A clear jar sits upside down in its lid as the helmet of a tabletop robot, and two of these a year lock it there. Fingers alone must push them in and pull them out. All distances are radii from the jar's axis, 9 mm above the lid's foot: a rubber grommet with a 1.7 mm bore has its outer face at 58 mm, the lid's wall ends inside at 55.3 mm, and the jar's neck lies from 53.8 to 52.4 mm with a slot 6 mm wide and 2.6 mm high. Wires inside stay within 36 mm in the pins' direction, and the jar's body above overhangs to 72 mm. If someone lifts the robot by its jar, each lock carries 2.7 N.

Copper wire of 2 mm fits the job with one bend. It is 0.3 mm larger than the grommet's bore, so the rubber grips it, and it passes the 2.6 mm slot with 0.3 mm to spare above and below.

The shank reaches in to a radius of 49 mm. That is 3.4 mm past the neck's inner face, enough to stay engaged if the jar shifts, and at least 13 mm short of the wires. Lifting the robot bends the pin over the 2.2 mm from the lid to the middle of the neck's wall: 2.7 × 2.2 / 0.785 ≈ 8 MPa, which soft copper takes easily.

The bend has a 3 mm centreline radius and starts at the grommet's face, so it also stops the pin at the right depth. Beyond it a straight 10 mm arm gives the fingers a hold and stays under the jar's overhang. Both ends are pointed with a 0.7 mm chamfer, to find the grommet and the slot.

The part in FreeCAD (millimetres):

```python
"""Helmet pin. The origin is the corner where the middle lines of shank and arm would meet, 61 mm from the jar's axis; -x points to that axis and z runs along it."""

import FreeCAD as App
import Part
from FreeCAD import Vector

WIRE_D = 2
WIRE_BEND_R = 3
PIN_REACH = 12
PIN_HANDLE = 13
PIN_POINT = 0.7

X, Y, Z = Vector(1, 0, 0), Vector(0, 1, 0), Vector(0, 0, 1)

shank = Part.makeCylinder(WIRE_D / 2, PIN_REACH - WIRE_BEND_R, Vector(-PIN_REACH, 0, 0), X)
arm = Part.makeCylinder(WIRE_D / 2, PIN_HANDLE - WIRE_BEND_R, Vector(0, WIRE_BEND_R, 0), Y)

section = Part.Face(Part.Wire(Part.makeCircle(WIRE_D / 2, Vector(-WIRE_BEND_R, 0, 0), X)))
bend = section.revolve(Vector(-WIRE_BEND_R, WIRE_BEND_R, 0), Z, 90)

wire = shank.multiFuse([bend, arm]).removeSplitter()

ends = [
    e for e in wire.Edges
    if e.CenterOfMass.x < -PIN_REACH + 0.01 or e.CenterOfMass.y > PIN_HANDLE - 0.01
]
result = wire.makeChamfer(PIN_POINT, ends)
Part.show(result)
```
